Three of these, 120° apart, move the air in a ceiling fan of 1.1 to 1.5 m sweep that turns at up to 210 rpm both ways and should look like furniture; each takes about 0.63 N m. Each hangs under a flat rotor face 157 mm across, on M6 screws at (44, ±28) and (62, 0) mm from the axis, with steel sleeves 9 mm thick and 14.5 mm long whose 20 mm flanges press 3 mm rubber washers, to be squeezed by 0.5 mm. Measured from that face, the rotor's side stays within a 159 mm circle up to 20 mm, a fixed housing of 203 mm diameter starts 22 mm above, a fixed light of 212 mm diameter lies 23 mm below, and the light's nuts and screw ends fill a 50 mm circle in the middle; rooms are dry, and 90,000 are needed a year.

Solid pine gives the look and is light. It is routed on both faces with the grain lengthwise, then sanded and lacquered.

The root is a flat 19 mm thick, which leaves 4 mm above the light. Counterbores 7 mm deep leave 12 mm of wood, so each 14.5 mm sleeve squeezes its washer to 2.5 mm. The 10 mm holes give the wood room to move round the sleeves. A shallow round recess fits the rotor, and a 64 mm hole clears the nuts and screw ends.

Each root fills a third of the circle, with 1.2 mm seams between neighbours. Outside it the blade widens to 162 mm and ends at a radius of 660 mm. The leading edge is high and about 5.5 mm thick, and the trailing edge droops, so that air goes down when the high edge leads.

The whole shape fits a depth of about 38 mm. That limits the pitch to 8 to 10° between 300 and 570 mm from the axis, which costs some airflow.

CAD program (CadQuery, mm):

```python
"""Blade. z = 0 is the root's underside, 19 mm below the rotor's face; z is the fan's axis and points up, x points to the tip."""

import math

import cadquery as cq

SWEEP, BLADES, TIP_R, TIP_CORNER, SEAM = 1320, 3, 80, 40, 1.2
BLADE_ROWS = [  # x, half width; leading edge: top, bottom; crown; trailing edge: top, bottom; hollow: y of its ridge, fullness
    (48, 83, 21, 1, 21, 21, 0, -80, 0.3),
    (62, 76.5, 25, 15, 21.5, 19.5, 0, -48, 6),
    (80, 70, 29, 23, 22.5, 17.5, 0, -14, 11),
    (105, 63, 31.5, 26, 24.5, 14.5, 0, 17, 16),
    (145, 59, 32, 26.5, 27.5, 11, 0, 42, 21),
    (205, 64, 32, 26.5, 30, 9, 0, 58, 24),
    (290, 75, 33, 27.5, 32, 9.5, 1.5, 72, 26),
    (390, 81, 34, 28.5, 34, 11.5, 3.5, 78, 27.5),
    (490, 79, 35.5, 30, 35.5, 12.5, 4.5, 76, 29),
    (570, 72, 37, 31.5, 37, 12.5, 4.5, 69, 30.5),
    (625, 58, 38, 32, 38, 13, 5, 55, 31),
    (662, 38, 38, 32, 38, 16, 8, 35, 31),
]
ROOT_T, ROOT_HOLE, ROOT_SEAT, SINK_D, SINK_DEPTH = 19, 64, 159, 22, 7
BLADE_HOLE, BLADE_SCREWS = 10, [(44, -28), (62, 0), (44, 28)]


def blade_body():
    """The carved length of a blade, from the end of its seams to just past its tip. The leading edge is on -y."""
    sections = []
    for x, half, lead_top, lead_low, crown, trail_top, trail_low, ridge, belly in BLADE_ROWS:
        span = ridge + half
        section = (
            cq.Workplane("YZ", origin=(x, 0, 0))
            .bezier([(-half, lead_top), (0.6 * half, crown), (0.95 * half, crown), (half, trail_top)])
            .lineTo(half, trail_low)
            .lineTo(ridge, trail_low)
            .bezier([(ridge, trail_low), (ridge - 0.25 * span, belly), (ridge - 0.35 * span, belly), (-half, lead_low)])
            .close()
        )
        sections.append(section.val())
    return cq.Workplane("YZ", obj=cq.Solid.makeLoft(sections))


# the root runs on to the axis, where the seams cut it to a wedge
seam_x = SEAM / 2 / math.sin(math.pi / BLADES)
wedge_y = SWEEP * math.tan(math.pi / BLADES)
wedge = (
    cq.Workplane("XY")
    .polyline([(seam_x, 0), (seam_x + SWEEP, -wedge_y), (seam_x + SWEEP, wedge_y)])
    .close()
    .extrude(50, both=True)
)
blade = blade_body().faces("<X").wires().toPending().extrude(-BLADE_ROWS[0][0]).intersect(wedge)

# round tip, with a softer corner on the leading edge
tip = cq.Workplane("XY", origin=(SWEEP / 2 - TIP_R, 0, -1))
tip_waste = tip.rect(2 * TIP_R, 3 * TIP_R).extrude(50).translate((TIP_R, 0, 0)).cut(tip.circle(TIP_R).extrude(50))
blade = (
    blade.cut(tip_waste)
    .edges()
    .filter(lambda edge: edge.Length() < 10)
    .edges(cq.selectors.NearestToPointSelector((SWEEP / 2, -TIP_R, 50)))
    .fillet(TIP_CORNER)
)

# root: centre hole, seat on top, and screws sunk from below
below = (0, 0, -1)
blade = (
    blade.cut(cq.Workplane("XY", origin=below).circle(ROOT_HOLE / 2).extrude(50))
    .cut(cq.Workplane("XY", origin=(0, 0, ROOT_T)).circle(ROOT_SEAT / 2).extrude(ROOT_T))
    .cut(cq.Workplane("XY", origin=below).pushPoints(BLADE_SCREWS).circle(BLADE_HOLE / 2).extrude(50))
    .cut(cq.Workplane("XY", origin=below).pushPoints(BLADE_SCREWS).circle(SINK_D / 2).extrude(SINK_DEPTH + 1))
)

result = blade
```
